One sheet of the iron core that carries the magnets in a servo motor's rotor.
- The core is built as three packs, each 25 mm long, bonded to a shaft of 19.96 mm diameter.
- Each pack is held by one parallel key, 4 mm wide, whose top stands 11.48 mm from the axis. The key lies under the middle of a magnet.
- Eight magnets sit round each pack, 45° apart. Each is 11.2 mm wide, 1 mm thick at its edges, with a hollow back of 16.5 mm radius. They are glued on and have to be placed evenly without a fixture.
- The flux in this iron hardly changes as the rotor turns.
- Peak torque of the whole rotor 7.4 N m, at up to 3,000 rpm.
- 150,000 a year.

Since the flux is nearly steady, thin low-loss sheet would be wasted. I take 0.5 mm M400-50A, and 50 sheets make a pack. A progressive die notches the keyway, pierces the bore and blanks the rim.

The rim is 33 mm across, to match the magnets' backs. Eight ribs, 1.4 mm wide and 0.7 mm high, stand midway between the magnets and place them with about 0.07 mm to spare on each side. They are lower than the magnets' edges, so they stay clear of whatever is wrapped round the outside.

The bore is 20 mm, 0.04 mm over the shaft, which leaves a film for the adhesive. The keyway is 4.04 mm wide and reaches 11.8 mm from the axis, 0.3 mm above the key, so the key bears on its sides only. That leaves 4.7 mm of iron between keyway and magnet. The keyway's corners are rounded to 0.25 mm.

The part in build123d (millimetres):

```python
"""Rotor lamination."""

from build123d import *

BREAK = 0.3
KEY_W = 4
KEYWAY_TO = 11.8
KEYWAY_R = 0.25
POLES = 8
CORE_SHEET_T = 0.5
CORE_D, CORE_BORE, CORE_PLAY, RIB_W, RIB_H = 33, 20, 0.04, 1.4, 0.7


def core_rim(z=0):
    """The rotor core's outline; the ribs locate the magnets."""
    with BuildSketch(Plane.XY.offset(z)) as rim:
        Circle(CORE_D / 2)
        with PolarLocations(CORE_D / 2, POLES, 180 / POLES):
            RectangleRounded(2 * RIB_H, RIB_W, BREAK)
    return rim.sketch


with BuildPart() as lamination:
    extrude(core_rim(), CORE_SHEET_T)
    with BuildSketch():
        Circle(CORE_BORE / 2)
        with Locations((KEYWAY_TO - KEY_W / 2, 0)):
            RectangleRounded(KEY_W, KEY_W + CORE_PLAY, KEYWAY_R)
    extrude(amount=CORE_SHEET_T, mode=Mode.SUBTRACT)

result = lamination.part
```
